The steering servo of a small delivery robot stands upright on this part, with its output pointing down. The part also ties the front subframe to the battery's crossbeam. The datum is the servo's axis, X rearward.

- Subframe: a flat upright steel face at X -82.
- Crossbeam: 30 mm steel tube, X 45 to 75, its top level with this part's underside.
- Servo: 70 mm body, 40 mm pilot standing 4 mm down, four M5 threads on a 58 mm circle at 45 degrees. Screws come from below.
- Torque about the axis: up to 55 N m, where the servo's clutch slips.
- Tie rods pull sideways with up to 1 kN, 33 mm below the part's middle.
- Splashed from the road.
- 100 a year.

A flat plate does both jobs. It is 147 mm long, so it butts against the subframe and laps 20 mm onto the beam, leaving a ledge of tube for the weld. At 84 mm wide it stands 7 mm outside the servo on each side.

The 40.2 mm hole centres the pilot, and four 5.5 mm holes take the screws. The hole leaves 44 mm of width, and that sets the thickness. The rods' pull twists the plate with 33 N m. The beam begins 45 mm from the axis and the subframe 82 mm, so the beam's side takes about two thirds: 21 N m on two strips of 22 x 5 mm gives about 70 MPa, a third of what S355 bears in shear before it yields. The servo's own torque acts in the plane of the plate, where it is far stiffer.

Laser-cut S355 needs no machining here, since the pilot locates the servo. The plate is welded in and coated with the frame. The 40.2 mm hole is plugged meanwhile, as a coat of 0.1 mm would use up the pilot's 0.2 mm of play; its bare wall is greased when the servo goes in.

The model, in FreeCAD:

```python
"""Servo plate."""

import math
import FreeCAD as App
import Part
from FreeCAD import Vector

FRONT_X = 215
CROSS_XS = (395, 587, 895)
PLATE_T, PLATE_DX = 6, 35  # the two plates of the front subframe, from the axle
SERVO_X = 335
SERVO_D = 70
SERVO_PCD = 58
SERVO_PLATE_T = 5
CLEARANCE = {3: 3.4, 4: 4.5, 5: 5.5, 6: 6.6, 8: 9}


def sin(degrees):
    return math.sin(math.radians(degrees))


def cos(degrees):
    return math.cos(math.radians(degrees))


def circle_of(pcd, count, start=0.0, x=0.0):
    return [(x + pcd / 2 * cos(start + 360 * k / count), pcd / 2 * sin(start + 360 * k / count)) for k in range(count)]


start, end = FRONT_X + PLATE_DX + PLATE_T / 2 - SERVO_X, CROSS_XS[0] + 5 - SERVO_X
width = SERVO_D + 14
plate = Part.makeBox(end - start, width, SERVO_PLATE_T, Vector(start, -width / 2, 0))
holes = [Part.makeCylinder(20.1, SERVO_PLATE_T)]
for x, y in circle_of(SERVO_PCD, 4, 45):
    holes.append(Part.makeCylinder(CLEARANCE[5] / 2, SERVO_PLATE_T, Vector(x, y, 0)))
plate = plate.cut(holes)

result = plate
Part.show(result)
```
